Ten lamps light a toy puppy's two eyes from one board. This piece carries the eye plates and keeps each lamp's light to its own part of the eye.

Datum: the board's front face, midway between two 2.5 mm holes that lie 16 mm apart. The piece hangs on the board alone, by those holes. On the standing dog the board's top leans 38 degrees forward.

- Eye centres, on the backs of the plates: about 23 mm to each side, 7.4 mm lower and 15.8 mm ahead. Each eye faces up and outward, about 48 degrees off straight ahead.
- Eye plates: 18 mm across, 1.5 mm thick, with a key 2.4 mm wide that stands out 1.2 mm. They have opaque webs, 0.95 mm wide, every 20 degrees from the key, and go in from straight ahead, with glue. A diffuser film, 16.2 mm across and 0.5 mm thick, lies flush in each plate's back.
- Lamps: five per eye, one in each sector between 50, 130, 190, 270 and 350 degrees, seen square onto the plate, anticlockwise from the right, level on the standing dog. The keys' angles are counted likewise. Seen square onto the board, they differ by up to 26 degrees.
- Visor: its inside lies 3.55 mm under the head's skin, which is supplied as a surface, with the visor's border on it.

No stray light may show through the visor. Falls from 850 mm. 100,000 a year.

Stray light decides the material: black ABS, moulded in one piece with its pull along the head's front-to-back line.

The front is a 1.4 mm skin that follows the head 4 mm under its surface, so it stays 0.45 mm behind the visor. Behind each eye a tube runs back to the board. Five walls, 0.95 mm thick at the front, divide it into a chamber for each lamp. They lie at the five given angles, and each ends behind an opaque web of the plate, so no bar straddles two lamps.

That works only if the keys lie 10 degrees off the multiples of 20. I put them at 230 degrees in the dog's left eye and 310 in the right, both pointing down and toward the nose. The diffuser lies between walls and webs, so a little light can creep through its 0.5 mm to the next bar. Look for that on the first lit sample.

The eyes are tilted, yet the plates come in from straight ahead. Each recess is therefore the room that a plate sweeps on its way in. It centres the plate with 0.05 mm of play all round.

Two bosses meet the board's holes and take 2.3 mm tapping screws from behind.

Each tube starts 26 mm behind the plate's seat, and the board's face trims it all round. The tubes are drawn with back ends tilted like the eyes. From a start at 20 mm they would stop short of the board on the side toward the nose: by 1.3 mm at the chamber and 4.8 mm at the outside. Light could then come round the mask's edge to the visor.

CAD program (CadQuery, mm):

```python
"""Eye mask, drawn about the neck's axis: X to the dog's right, Y up the neck, Z toward the back of the skull.

The brief's datum lies at (0, 58, -17.2).
"""

import math
import cadquery as cq

NECK_LEAN = 38
DRAFT = 1
PLAY = 0.1
PILOT_R = 1.0
SMALL_PILOT_R = 0.9
CORE_PIN_DRAFT, CORE_PIN_L = 0.6, 18  # the pins that mould the screw holes
FACE_ROWS = [(-60, 33, 33, 33, 0, 2, 2), (-60, 20.5, 33, 43, 18.5, 2, 2), (-47, 5, 26, 49.5, 30.5, 2.2, 2.2), (-30, -2, 17, 85, 40.5, 2.3, 2.2), (-9, -10, 28, 85, 51, 2.3, 2.2), (0, -10, 28, 85, 51, 2.3, 2.2)]
SKULL_ROWS = [FACE_ROWS[-1], (9, -10, 28, 85, 51, 2.3, 2.2), (29, -4, 25, 76.5, 40.5, 2.2, 2.2), (43.5, 18, 41, 58, 25, 2, 2), (43.5, 41, 41, 41, 0, 2, 2)]
VISOR_BORDER = [(0, 71.3), (9, 71.4), (19, 71.8), (27, 70), (34, 64.5), (39, 56.5), (41.5, 46), (40.5, 36), (35, 32), (28, 34.8), (22, 40), (15, 44.5), (7.5, 47.8), (0, 49)]
VISOR_BEVEL = 2.7
EYE = (27, 53.5)
EYE_R = 9
EYE_SEAT = 6.7
EYE_WALLS, EYE_WALL, EYE_HOLE_R, EYE_KEY, EYE_KEY_TURNS = (-10, 50, 130, 190, 270), 0.95, 7.7, (2.4, 1.2), (230, 310)  # walls between five lamps, by their angles; the key's width and height
EYE_PLATE_T = 1.5
MASK_DEPTH = 4
MASK_T = 1.4
EYE_BOARD_FRONT = -17.2
MASK_SCREW = (8, 58)


def slope(degrees):
    return math.tan(math.radians(degrees))


def polar(centre, radius, degrees):
    return centre[0] + radius * math.cos(math.radians(degrees)), centre[1] + radius * math.sin(math.radians(degrees))


def bearing(a, b):
    return math.degrees(math.atan2(b[1] - a[1], b[0] - a[0]))


def halving(holds, low, high):
    """The value up to which the test holds."""
    for _ in range(24):
        low, high = ((low + high) / 2, high) if holds((low + high) / 2) else (low, (low + high) / 2)
    return low


def blend(rows, t):
    """The row at t, from 0 to 1, on the cubic curve that the rows steer."""
    spans = len(rows) - 3
    knots = [0] * 3 + [k / spans for k in range(spans + 1)] + [1] * 3
    first = min(max(int(t * spans), 0), spans - 1)
    near = list(rows[first:first + 4])
    for step in (1, 2, 3):
        for j in range(3, step - 1, -1):
            share = (t - knots[first + j]) / (knots[first + j + 4 - step] - knots[first + j])
            near[j] = [p + share * (q - p) for p, q in zip(near[j - 1], near[j])]
    return near[3]


class Skin:
    """A smooth body along the X of its plane, through oval sections (x, low, widest, high, under, over, fullness below, fullness above, middle)."""

    def __init__(self, *runs, at, sections=30):
        self.runs, self.at, self.sections = runs, at, sections

    def row(self, t):
        run = min(int(t * len(self.runs)), len(self.runs) - 1)
        return blend(self.runs[run], t * len(self.runs) - run)

    def spot(self, t, angle):
        x, low, widest, high, under, over, n_low, n_high, middle = self.row(t)
        c, s, r = math.cos(angle), math.sin(angle), 1.0
        n = n_high if c > 0 else n_low
        for _ in range(5):
            r -= (abs(r * c) ** n + (r * s) ** 2 - 1) / (n * abs(r * c) ** n / r + 2 * r * s * s)
        return cq.Vector(x, widest + r * c * (high - widest if c > 0 else widest - low), middle + r * s * (over if s > 0 else under))

    def normal(self, t, angle, step=1e-4):
        return (self.spot(t, angle + step) - self.spot(t, angle - step)).cross(self.spot(t + step, angle) - self.spot(t - step, angle)).normalized()

    def stations(self):
        """Where the sections lie: evenly along the skin, closer where it turns."""
        fine = [k / 400 for k in range(401) if sum(self.row(k / 400)[4:6]) > 1]
        quarters = [k * math.pi / 2 for k in range(4)]
        steps = [sum((self.spot(b, q) - self.spot(a, q)).Length + 12 * (self.normal(b, q) - self.normal(a, q)).Length for q in quarters) for a, b in zip(fine, fine[1:])]
        run = [0]
        for step in steps:
            run.append(run[-1] + step)
        found = []
        for k in range(self.sections):
            mark = run[-1] * k / (self.sections - 1)
            i = min(sum(r <= mark for r in run), len(steps)) - 1
            found.append(fine[i] + (fine[i + 1] - fine[i]) * (mark - run[i]) / steps[i])
        return found

    def body(self, depth=0.0, seam=180):
        """The solid that lies this deep under the skin."""
        wires, count = [], 24
        stations = self.stations()
        for t in stations:
            angles = [math.radians(seam + 360 * k / count) for k in range(count)]
            ring = [self.spot(t, a) - self.normal(t, a) * depth for a in angles]
            if t in (stations[0], stations[-1]):
                ring = [cq.Vector(sum(p.x for p in ring) / count, p.y, p.z) for p in ring]
            wires.append(loop([self.at.toWorldCoords(p) for p in ring]))
        return cq.Solid.makeLoft(wires)

    def level(self, point):
        """Under 1 inside the skin, and over 1 outside."""
        p = self.at.toLocalCoords(point)
        x, low, widest, high, under, over, n_low, n_high, middle = self.row(halving(lambda t: self.row(t)[0] < p.x, 0.001, 0.999))
        across = abs((p.y - widest) / (high - widest if p.y > widest else widest - low)) ** (n_high if p.y > widest else n_low)
        return across + ((p.z - middle) / (over if p.z > middle else under)) ** 2

    def rise(self, point):
        """The way in which the level grows fastest."""
        steps = (cq.Vector(0.01, 0, 0), cq.Vector(0, 0.01, 0), cq.Vector(0, 0, 0.01))
        return cq.Vector(*(self.level(point + step) - self.level(point - step) for step in steps)).normalized()

    def hit(self, start, way, depth=0.0):
        """Where a line from inside comes within this depth of the skin, and the skin's normal there."""
        start, way = cq.Vector(start), cq.Vector(way)
        point = start + way * halving(lambda s: self.level(start + way * s) < 1, 0, 70)
        normal = self.rise(point)
        return point - way * (depth / normal.dot(way)), normal


def even_sided(rows):
    return [(x, low, widest, high, half, half, n_low, n_high, 0) for x, low, widest, high, half, n_low, n_high in rows]


def both_sides(half):
    """A closed outline from its half that runs from the middle back to the middle."""
    return [*half, *((-x, y) for x, y in half[-2:0:-1])]


def slanted(origin, degrees, x0, y0, x1, y1):
    """The corners of an oblong in a frame that is turned about the origin."""
    return [polar(polar(origin, x, degrees), y, degrees + 90) for x, y in ((x0, y0), (x1, y0), (x1, y1), (x0, y1))]


def grown(ring, by):
    """The points of a closed outline, moved outward."""
    turn = math.copysign(1, sum(a[0] * b[1] - b[0] * a[1] for a, b in zip(ring, [*ring[1:], ring[0]])))
    out = []
    for a, b, c in zip([ring[-1], *ring], ring, [*ring[1:], ring[0]]):
        p, q = (cq.Vector(n[1] - m[1], m[0] - n[0], 0).normalized() * turn for m, n in ((a, b), (b, c)))
        move = (p + q) * (by / (1 + p.dot(q)))
        out.append((b[0] + move.x, b[1] + move.y))
    return out


def loop(points):
    return cq.Wire.assembleEdges([cq.Edge.makeSpline(points, periodic=True, parameters=list(range(len(points) + 1)))])


def outline(ring, z, by=0.0):
    """A closed wire at height z: straight between four corners, or one smooth ring through more points."""
    points = [cq.Vector(x, y, z) for x, y in grown(ring, by)]
    return cq.Wire.makePolygon(points, close=True) if len(points) == 4 else loop(points)


def prism(ring, z0, z1, draft=DRAFT, by=0.0):
    """The outline at z0, widening by the draft on its way to z1."""
    return cq.Solid.makeLoft([outline(ring, z0, by), outline(ring, z1, by + abs(z1 - z0) * slope(draft))], True)


def peg(centre, radius, z0, z1, draft=DRAFT):
    """A round post of this radius at z0, widening by the draft on its way to z1."""
    length = abs(z1 - z0)
    return cq.Solid.makeCone(radius, radius + length * slope(draft), length, cq.Vector(*centre, z0), cq.Vector(0, 0, math.copysign(1, z1 - z0)))


def pilot(centre, radius, mouth, floor):
    """The hole for a tapping screw, as deep as a core pin bears."""
    depth = min(abs(floor - mouth), CORE_PIN_L * radius / PILOT_R)
    return peg(centre, radius + 4 * slope(CORE_PIN_DRAFT), mouth, mouth + math.copysign(depth, floor - mouth), -CORE_PIN_DRAFT)


HEAD = Skin(even_sided(FACE_ROWS), even_sided(SKULL_ROWS), at=cq.Plane(origin=(0, 0, 0), xDir=(0, 0, 1), normal=(-1, 0, 0)), sections=36)
FORWARD, HEAD_UP = cq.Vector(0, 0, -1), cq.Vector(0, *polar((0, 0), 1, NECK_LEAN))


def on_face(x, y, depth=0.0):
    return HEAD.hit((x, y, -2), FORWARD, depth)


def under_face(at, depth):
    """A plane this deep under the face, parallel to it and upright on the standing dog."""
    point, normal = on_face(*at)
    return cq.Plane(origin=point - normal * depth, xDir=HEAD_UP.cross(normal), normal=normal)


def seat_tube(seat, radius, start, end, widening):
    """A disc on a slanted seat, drawn along Z."""
    return cq.Solid.makeLoft([
        cq.Wire.makeCircle(r, cq.Vector(0, 0, 0), cq.Vector(0, 0, 1)).moved(cq.Location((0, 0, z)) * seat.location)
        for z, r in ((start, radius), (end, radius + widening))
    ], True)


def seat_prism(seat, ring, start, end, widening):
    """An outline on a slanted seat, drawn along Z."""
    return cq.Solid.makeLoft([
        outline(ring, 0, by).moved(cq.Location((0, 0, z)) * seat.location)
        for z, by in ((start, 0), (end, widening))
    ], True)


def pair(x, y):
    return [(-x, y), (x, y)]


def visor_border():
    """Points of the border on the skin, each with the normal and the way along the skin into the opening."""
    found = [on_face(x, y) for x, y in both_sides(VISOR_BORDER)]
    points = [point for point, _ in found]
    return [(point, normal, normal.cross(after - before).normalized()) for (point, normal), before, after in zip(found, [points[-1], *points], [*points[1:], points[0]])]


def visor_ring(inward, depth):
    return [point + way * inward - normal * depth for point, normal, way in visor_border()]


EYE_PLANES = [under_face(at, EYE_SEAT) for at in pair(*EYE)]


def eye_chambers(seat):
    """One for each lamp, from the seat to the eye board; their walls end behind the webs of the eye plate."""
    middle, front = seat.origin.toTuple()[:2], seat.origin.z - EYE_HOLE_R
    ways = [bearing(middle, seat.toWorldCoords(polar((0, 0), 1, angle)).toTuple()[:2]) for angle in EYE_WALLS]
    walls = [prism(slanted(middle, way, 0, -EYE_WALL / 2, EYE_R, EYE_WALL / 2), front, 0, CORE_PIN_DRAFT) for way in ways]
    return seat_tube(seat, EYE_HOLE_R, -0.5, 22, -0.4).cut(peg(middle, EYE_WALL, front, 0), *walls).clean().Solids()


def eye_recess(seat, turn):
    """The room that the eye plate sweeps as it comes in along Z: it centres the plate, and a notch takes its key."""
    sweep, radius, half = EYE_PLATE_T * math.tan(seat.zDir.getAngle(FORWARD)), EYE_R + PLAY / 2, EYE_KEY[0] / 2 + PLAY
    far = polar((0, 0), -sweep, turn)
    near_side, far_side = ([polar(centre, radius, turn + a) for a in angles] for centre, angles in (((0, 0), range(-90, 91, 15)), (far, range(90, 271, 15))))
    disc = seat_prism(seat, near_side + far_side, 0, -15, 0.3)
    notch = seat_prism(seat, slanted((0, 0), turn, 0, -half, radius + EYE_KEY[1] + PLAY, half), 0, -15, 0.3)
    return disc.fuse(notch).clean()


# Black; a tube from the eye board to each eye keeps the lamps' light together. Its tilted end starts wholly behind the board's face, which trims it.
features = [seat_tube(seat, EYE_R + 3, 26, -10, 0.5) for seat in EYE_PLANES]
features += [
    peg(at, 2.3, EYE_BOARD_FRONT + 1, -45).cut(pilot(at, SMALL_PILOT_R, EYE_BOARD_FRONT + 1, on_face(*at, MASK_DEPTH + MASK_T)[0].z + 1))
    for at in pair(*MASK_SCREW)
]

# a shell that lies this deep behind the face, within the visor's border
edge = [(p.x, p.y) for p in visor_ring(VISOR_BEVEL - 1, MASK_DEPTH)]
skin = cq.Workplane(obj=HEAD.body(MASK_DEPTH)).intersect(cq.Workplane(obj=prism(edge, -10, -65, -DRAFT, 0.3)))
room = cq.Workplane(obj=HEAD.body(MASK_DEPTH + MASK_T)).cut(cq.Workplane("XY").newObject(features))
core = (
    cq.Workplane("XY", origin=(0, 0, EYE_BOARD_FRONT))
    .box(400, 400, 200, centered=(True, True, False))
    .union(room)
)

recesses = [part for seat, turn in zip(EYE_PLANES, EYE_KEY_TURNS) for part in (eye_recess(seat, turn), *eye_chambers(seat))]

result = skin.cut(core).cut(cq.Workplane("XY").newObject(recesses))
```
